The arm carries a light source or detector around a sample. Origin: the turning axis, at the face of the dial that it bolts to; y points along the arm.

The dial is Ø83 and has four M4 threads at (±31.5, 0) and (0, ±31.5), 5.6 mm deep. A fixed hub of Ø38 rises through its middle. A second, equal dial faces this one 15.8 mm away and carries its own arm, the same shape turned over. The two must pass each other, screw heads included, also when one is loaded.

The instrument weighs 0.5 kg and hangs on one M4 screw at y = 224, in a steel bush of Ø6.54 that is pressed in. Worst load there is 13 N, square to the dial; it also tilts the dial in its bearings, by 0.5 mm at 310 mm from the axis. Lighter things get clamped anywhere out to 280 mm. A box limits the swing to 350 mm.

Dark finish against stray light; 200 pieces a year.

Stiffness across a narrow gap decides this arm. I mill it from 6061-T6 flat bar, 6.5 mm thick, and anodise it dark. Two such arms leave 15.8 − 2 × 6.5 = 2.8 mm between them.

The beam is 17 mm wide and ends 310 mm from the axis. Counted from the dial's edge, 13 N at the mount bends it 1.0 mm there and 1.7 mm at the tip. The bearings add 0.5 mm at the tip, 2.2 mm in all, so it still passes, with 0.6 mm to spare. Stress is low: 13 N × 171.5 mm / 120 mm³ = 19 MPa at the neck.

The head is 80 mm wide and forked, with a 40 mm opening that clears the fixed hub by 1 mm. Three of the dial's four threads are used, at the sides and in front; the fourth stays free behind the head. The M4 heads sink into 4.1 mm counterbores and stay below the face. An 8 mm radius leads from the head into the beam. The bush's hole is Ø6.5, a 0.04 mm press fit, with a small countersink to start it.

The model, in build123d:

```python
"""Arm."""

from build123d import *

LEAD_IN = 0.3
CORNER_R = 1
CLEAR = {2: 2.2, 2.5: 2.7, 3: 3.4, 4: 4.5, 5: 5.5}
COUNTERBORE = {2.5: 4.8, 3: 6, 4: 7.5, 5: 9}
ARM_W, ARM_T, REACH = 17, 6.5, 310
HEAD_W, HEAD_BACK, HEAD_FRONT, NECK, NECK_R, FORK_D = 80, -5, 22.5, 52.5, 8, 40
ARM_SCREW_R = 31.5
ARM_BORE = 4.1
ARM_SCREWS = [(-ARM_SCREW_R, 0), (0, ARM_SCREW_R), (ARM_SCREW_R, 0)]
INSERT_Y = 224
INSERT_D = 6.5


def outline(corners, plane=Plane.XY):
    """A sketch through corners (x, y, radius), listed anticlockwise."""
    with BuildSketch(plane) as sketch:
        Polygon(*[c[:2] for c in corners], align=None)
        for x, y, r in corners:
            if r:
                fillet(sketch.vertices().sort_by_distance((x, y, 0))[0], r)
    return sketch.sketch


ARM_OUTLINE = [(HEAD_W / 2, HEAD_BACK, CORNER_R), (HEAD_W / 2, HEAD_FRONT, CORNER_R), (ARM_W / 2, NECK, NECK_R), (ARM_W / 2, REACH, CORNER_R)]
ARM_OUTLINE += [(-x, y, r) for x, y, r in ARM_OUTLINE[::-1]]

with BuildPart() as arm:
    with BuildSketch() as plan:
        add(outline(ARM_OUTLINE))
        SlotCenterPoint((0, -FORK_D), (0, 0), FORK_D, mode=Mode.SUBTRACT)  # the fork round the hub
        fillet(plan.vertices().sort_by_distance((0, HEAD_BACK, 0))[:2], CORNER_R)
    extrude(amount=ARM_T)
    chamfer(arm.edges().filter_by(Plane.XY), LEAD_IN)
    with Locations(*[(x, y, ARM_T) for x, y in ARM_SCREWS]):
        CounterBoreHole(CLEAR[4] / 2, COUNTERBORE[4] / 2, ARM_BORE)
    with Locations((0, INSERT_Y, ARM_T)):
        CounterSinkHole(INSERT_D / 2, INSERT_D / 2 + LEAD_IN, counter_sink_angle=90)

result = arm.part
```
